Closing a hand clamp takes up to 250 N on its grip, hundreds of times a shift. This part is the soft surface that the palm presses.

- It covers a rigid PP core, 22 mm wide at the front where covered and 21.2 mm at the rear. The core's covered surface is set back for it; the lower flanks stay bare.
- The core begins 2 mm behind the grip's front face. Two steel strips enter through that face, up to 19.4 mm across their outer sides, and mustn't rub.
- Each strip has a foot, 2.5 to 7 mm behind the front face, that reaches down through the grip's floor to the wall below. The feet are 18.6 mm across their outer sides and slide in from the front, so the floor must be open for them.
- On the underside, fixed steel walls lie just below the closed grip.
- It must not creep or peel off in oil and coolant mist, up to 60 °C.
- The finished grip may be 60 mm long and 28 mm wide.
- One per clamp, 50,000 a year.

A sleeve pulled over the core could creep under the palm, and oil would get beneath it. I mould the skin straight onto the core as a second shot, in a TPE that has to be a grade that bonds to PP and withstands oil and coolant at 60 °C. The common styrene-based grades won't do: they bond to PP, but swell in mineral oil.

It is 1.2 mm thick over the top and sides, enough to soften the edges without making the grip feel loose. The outside is 24.4 mm wide at the front and 55.5 mm long, with a crowned top and a rear edge rounded to 1.8 mm.

At the front the skin runs 2 mm past the core and forms a soft lip over the top and down both sides of the mouth. The opening there is 20 mm wide, so the steel strips pass with 0.3 mm on each side. Below, the lip is open, 18.9 mm wide at its narrowest, so the strips' feet slide in with 0.15 mm on each side. During moulding a slide seals the core's mouth, so no TPE runs into the pocket. The outer faces have 1.5 degrees of draft.

The part in CadQuery (millimetres):

```python
"""Grip skin. The soft second shot, where the palm presses.

The grip's front face is at x = 60.5 and its underside at z = 45.1; x runs to the rear and z up.
"""

from math import radians, tan
import cadquery as cq

STRIP = 2.5
ARM_GAP = 8.2
SIDE_PLAY = 0.2
ARM_HALF = ARM_GAP / 2 + STRIP
INNER = ARM_HALF + SIDE_PLAY
OUTER = INNER + STRIP
WALL_TOP = 44.5
GRIP_X, GRIP_L, GRIP_DOME, GRIP_EDGE = 60.5, 55.5, 20, 1.8
GRIP = [(12.2, 43.4, 63.7, 65.6), (12.2, 46.2, 61.9, 64.1), (12.2, 47.5, 59.6, 62.1), (12.2, 46.8, 56.5, 59.3), (11.8, 44.7, 52.4, 55.7)]
GRIP_PARTING, GRIP_DRAFT, GRIP_LOW, SKIN, CORE_X = 49.5, 1.5, WALL_TOP + 0.6, 1.2, 62.5
BARE = [(64, 40), (63.7, GRIP_PARTING, 1), (69.5, 57, 5), (86, 53.8, 30), (103, GRIP_PARTING + 0.5, 0.5), (102.6, 40)]
POCKET = [(GRIP_X, OUTER + 0.7, 49.8, 62.2), (CORE_X, OUTER + 0.3, 50, 60.8), (92, OUTER, 50.3, 56.2), (111, OUTER - 1, 50.5, 52.8)]  # x, half width, floor, roof
FOOT_X = (63, 67.5)
THROAT = POCKET[1]


def outline(corners):
    points = [corner[:2] for corner in corners]
    sketch = cq.Sketch().polygon([*points, points[0]])
    for x, y, *radius in corners:
        if radius:
            sketch = sketch.vertices(cq.NearestToPointSelector((x, y, 0))).fillet(radius[0]).reset()
    return sketch


def grip_body(inset=0):
    lean = tan(radians(GRIP_DRAFT))
    sections = []
    for k, (half, low, shoulder, crown) in enumerate(GRIP):
        w, low, shoulder, crown = half - inset, low + inset, shoulder - inset, crown - inset
        under, over = GRIP_PARTING - low, shoulder - GRIP_PARTING
        side = [(w - lean * under, low, min(0.8 * under, 4)), (w, GRIP_PARTING), (w - lean * over, shoulder, min(0.7 * over, 3.5 - inset))]
        section = outline([*side, (0, crown, 2.2 * w), *[(-y, z, *r) for y, z, *r in side[::-1]]])
        plane = cq.Plane.named("YZ", origin=(GRIP_X + (GRIP_L + 0.5) * k / (len(GRIP) - 1), 0, 0))
        sections.append(section.wires().val().moved(cq.Location(plane)))
    body = cq.Workplane(obj=cq.Solid.makeLoft(sections))

    length, dome = GRIP_L - inset, GRIP_DOME - inset
    end = (
        cq.Workplane(cq.Plane(origin=(GRIP_X, 0, GRIP_PARTING), xDir=(-1, 0, 0), normal=(0, -1, 0)))
        .moveTo(0, -dome)
        .lineTo(length - dome, -dome)
        .threePointArc((length, 0), (length - dome, dome))
        .lineTo(0, dome)
        .close()
        .revolve(360, (0, 0, 0), (0, 1, 0))
    )
    body = body.intersect(end).faces(">X").edges().fillet(GRIP_EDGE - inset)

    back = CORE_X if inset else GRIP_X - 1
    keep = cq.Workplane(origin=(back, 0, GRIP_LOW + inset)).box(80, 60, 40, centered=(False, True, False))  # clear of the walls
    return body.intersect(keep)


def grip_pocket():
    sections = []
    for x, half, floor, roof in POCKET:
        section = outline([(-half, floor), (half, floor), (half, roof), (INNER - 0.5, roof), (0, roof + 1.2), (0.5 - INNER, roof), (-half, roof)])
        sections.append(section.moved(cq.Location(cq.Vector(0, 0, x))))
    return cq.Workplane("YZ").placeSketch(*sections).loft(ruled=True)


def foot_room():
    """The grip's floor is cut back for the feet on the steel strips."""
    width, height = 2 * OUTER + 0.2, 8
    length = FOOT_X[1] + 2 - GRIP_X
    spread = 2 * length * tan(radians(0.5))
    return (
        cq.Workplane("YZ", origin=(FOOT_X[1] + 2, 0, THROAT[2] + 0.5 - height / 2))
        .rect(width, height)
        .workplane(offset=-length)
        .rect(width + spread, height + spread)
        .loft(ruled=True)
    )


def under_skin():
    return cq.Workplane("XZ").placeSketch(outline(BARE)).extrude(20, both=True).union(grip_body(SKIN))


result = grip_body().cut(under_skin()).cut(grip_pocket()).cut(foot_room())
```
